- Collects current along the middle of a solar laminate and brings it out into two junction boxes, 367 mm apart.
- Datum: the first box's centre, at the level of the cells' back.
- It lies in a 12 mm lane between cells. Flat wires from both sides reach almost to the lane's centreline and are soldered on from behind.
- At each box it leaves through a 10 mm round opening, shared with a second conductor that mirrors it about the box's centre. Up to 12.6 V stands between the two; keep them 3 mm apart.
- In the box, a terminal plate starts 5.5 mm from the centre, its top 9.6 mm above the datum. The conductor ends on it, soldered from above. The box is put on after lamination, over the ends.
- 12.65 A at work, 40.5 A in a fault test.
- 0.7 mm of room toward the glass; black in front.
- 2,000,000 a year.

The box has to pass over the ends, so they must first stand straight and be folded down later. Soft tinned copper strip, 6 × 0.4 mm, allows that. It is sheared to length and its ends are bent up. The strip comes coated black on its front only; wires and terminal plates are soldered to its tinned back.

Six millimetres leaves 3 mm to the cells on either side. The section of 2.4 mm² gives 40.5² × 0.0074 Ω/m = 12 W/m in the fault test, which the laminate must carry off.

Each end rises 2 mm from its box's centre. Face to face that is 3.6 mm to the mirrored conductor and 3.3 mm to the edge of the terminal plate. The 6 mm width passes the round opening there.

The folded end reaches 12 mm from the centre and so laps the plate by 6.5 mm for solder. Bends have an inside radius of 0.6 mm, one and a half thicknesses, to spare the copper.

The part in build123d (millimetres):

```python
"""Inner ribbon. From the box at x = 0 to the next; each end rises between the terminal plates and is folded down on one. z = 0 is its front face, 0.4 mm nearer the glass than the brief's datum."""

from math import pi
from build123d import *

LIP_T = 2.5
GROOVE = 6
GLASS_T, EVA_T, CELL_T, BACKSHEET_T = 3.2, 0.6, 0.2, 0.3
LAMINATE_T = GLASS_T + 2 * EVA_T + BACKSHEET_T
GLASS_Z = LIP_T + (GROOVE - LAMINATE_T) / 2
CELL_Z = GLASS_Z + GLASS_T + EVA_T
BACK_Z = GLASS_Z + LAMINATE_T
CELL_W = 182
COLUMN_GAP = 1.5
RIBBON_W = 6
RIBBON_T, RIBBON_R, RISE_X, FOLD_L = 0.4, 0.8, 2, 10
COLUMN_PITCH = CELL_W + COLUMN_GAP
GROUP_PITCH = 2 * COLUMN_PITCH
PAD_T = 1
PLATE_T = 0.8
PLATE_Z = 7
BOX_Z = BACK_Z + PAD_T
RIBBON_Z = CELL_Z + CELL_T / 2 - RIBBON_T
FOLD_Z = BOX_Z + PLATE_Z + PLATE_T + RIBBON_T / 2 - RIBBON_Z
RIBBON_RISE = FOLD_Z + FOLD_L - (2 - pi / 2) * RIBBON_R  # an end before it is folded
folded = True

tip = [(RISE_X + FOLD_L, FOLD_Z), (RISE_X, FOLD_Z)] if folded else [(RISE_X, RIBBON_RISE)]
end = [*tip, (RISE_X, RIBBON_T / 2)]
with BuildPart() as ribbon:
    with BuildLine(Plane.XZ):
        FilletPolyline(*end, *[(GROUP_PITCH - x, z) for x, z in reversed(end)], radius=RIBBON_R)
    with BuildSketch(Plane.YZ.offset(GROUP_PITCH / 2)), Locations((0, RIBBON_T / 2)):
        Rectangle(RIBBON_W, RIBBON_T)
    sweep()

result = ribbon.part
```
